- Purpose: join a robot's earth connections behind its connector panel, and give the panel an earth point that a customer's lead can be screwed to from outside.
- Datum: centre of the round motor socket, seen from outside, x across and z up. The panel is 2 mm aluminium.
- Panel holes: 4.5 mm at (-16, 33.5) and (16, 33.5) for mounting; 5.5 mm at (38.5, -14.5) for the outside earth point.
- In the way, on the inner face: the socket's flange, 44 square about the datum, and three round-cornered nuts, 16.5 across, at x = 40.5 and z = 6.5, 29.5 and 52.5.
- Two inside leads, 2.5 mm over their insulation, end in M4 ring terminals. One comes from the socket's earth pin, the other goes to the housing.
- Dry indoor air; 200 a year.

The bar has to get from the mounting holes above the socket to the earth point below the nuts. The direct way is the 10.25 mm lane between flange and nuts. A leg 9 mm wide passes with 0.5 mm on one side and 0.75 on the other, which gives the bar its cranked shape.

Brass conducts and takes threads. At 6 mm thick it holds five M4 threads right through, 1.5 diameters deep, so no loose nuts are needed behind the panel. Across a thread, (9 - 4) x 6 = 30 mm² of brass remains. A lead 2.5 mm over its insulation holds less than 4.9 mm² of copper.

The outline is cut by laser and the holes are tapped in a jig. The bar is tinned because it lies against aluminium.

CAD program (build123d, mm):

```python
"""Earth bar. The panel's earth point is a thread in this bar. Its leg passes between the motor socket and the nuts of the air fittings.

The brief's datum, the socket's centre, is here at x = 35.5, z = 360.5. The panel's inner face is at y = -400, and the bar lies on its +y side."""

import math
from collections import namedtuple
from build123d import *

PITCH = {2: 0.4, 2.5: 0.45, 3: 0.5, 4: 0.7, 5: 0.8, 6: 1.0, 8: 1.25, 10: 1.5, 20: 1.5}  # M20 is a fine thread
TAP_DRILL = {2: 1.6, 2.5: 2.05, 3: 2.5, 4: 3.3, 5: 4.2, 6: 5.0, 8: 6.8, 10: 8.5, 20: 18.5}
LID = 2
HALF = 217
FIX_DEPTH = 100
FIX_TOP = 546
Case = namedtuple("Case", "x y z post_x post_z")
LOW_BOX = Case((0, FIX_DEPTH), (-402, -HALF), (330, FIX_TOP), (7.5, 92.5), (359, 517))
EARTH_SPOT, GROUND_BAR_SPOTS = (74, 346), ((19.5, 394), (51.5, 394))
EARTH_BAR = 6
EARTH_BAR_WIDE = 9
EARTH_LEG_X = 62.5
BAR_LUG_SPOTS = ((35.5, 394), (62.5, 376))
WAYS = {"+x": Vector(1, 0, 0), "-x": Vector(-1, 0, 0), "+y": Vector(0, 1, 0), "-y": Vector(0, -1, 0), "+z": Vector(0, 0, 1), "-z": Vector(0, 0, -1)}
CUT = Mode.SUBTRACT


def about(middle, size):
    return middle - size / 2, middle + size / 2


def point(way, level, spot):
    """The point at that level along way's axis; spot gives the other two of x, y, z."""
    values = list(spot)
    values.insert("xyz".index(way[-1]), level)
    return Vector(*values)


def facing(way, level, spot):
    return Location(Plane(point(way, level, spot), z_dir=WAYS[way]))


def outline(*corners):
    """A polygon; a third number rounds that corner."""
    if sum(a[0] * b[1] - a[1] * b[0] for a, b in zip(corners, corners[1:] + corners[:1])) < 0:
        corners = corners[::-1]
    with BuildSketch() as face:
        Polygon(*[c[:2] for c in corners], align=None)
        for x, y, radius in [c for c in corners if len(c) > 2]:
            fillet(face.vertices().sort_by_distance((x, y, 0))[0], radius)
    return face.sketch


def prism(sketch, axis, span, mode=Mode.ADD):
    """Extrudes a sketch, drawn on the other two axes, over span along axis."""
    plane = {"x": Plane.YZ.offset(span[0]), "y": Plane.XZ.offset(-span[0]), "z": Plane.XY.offset(span[0])}[axis]
    extrude(plane * sketch, span[1] - span[0], dir=WAYS["+" + axis], mode=mode)


def turned(section, mode=Mode.ADD):
    revolve(Plane.XZ * outline(*section), Axis.Z, mode=mode)


def cut_round(section, places):
    """Cuts a hole of that half section at each place."""
    with BuildPart() as cutter:
        turned(section)
    with Locations(*places):
        add(cutter.part, mode=CUT)


def tapped(d, places, depth, through=False):
    """Tapped holes; under a blind thread the tap drill goes on for two pitches and ends in its point."""
    core, floor = TAP_DRILL[d] / 2, -depth - 2 * PITCH[d]
    end = [(0, -depth)] if through else [(core, -depth), (core, floor), (0, floor - core * math.tan(math.radians(20)))]
    cut_round([(0, 0), (d / 2, 0), (d / 2, -depth), *end], places)


PANEL_IN = LOW_BOX.y[0] + LID

(left, top), (right, low), half = GROUND_BAR_SPOTS[0], EARTH_SPOT, EARTH_BAR_WIDE / 2
leg = about(EARTH_LEG_X, EARTH_BAR_WIDE)
with BuildPart() as bar:
    prism(outline((left - half, top + half, 2), (leg[1], top + half, 2), (leg[1], low + half, 2), (right + half, low + half, 2), (right + half, low - half, 2), (leg[0], low - half, 2),
                  (leg[0], top - half, 2), (left - half, top - half, 2)), "y", (PANEL_IN, PANEL_IN + EARTH_BAR))
    tapped(4, [facing("-y", PANEL_IN, spot) for spot in (EARTH_SPOT, *GROUND_BAR_SPOTS, *BAR_LUG_SPOTS)], EARTH_BAR, True)

result = bar.part
```
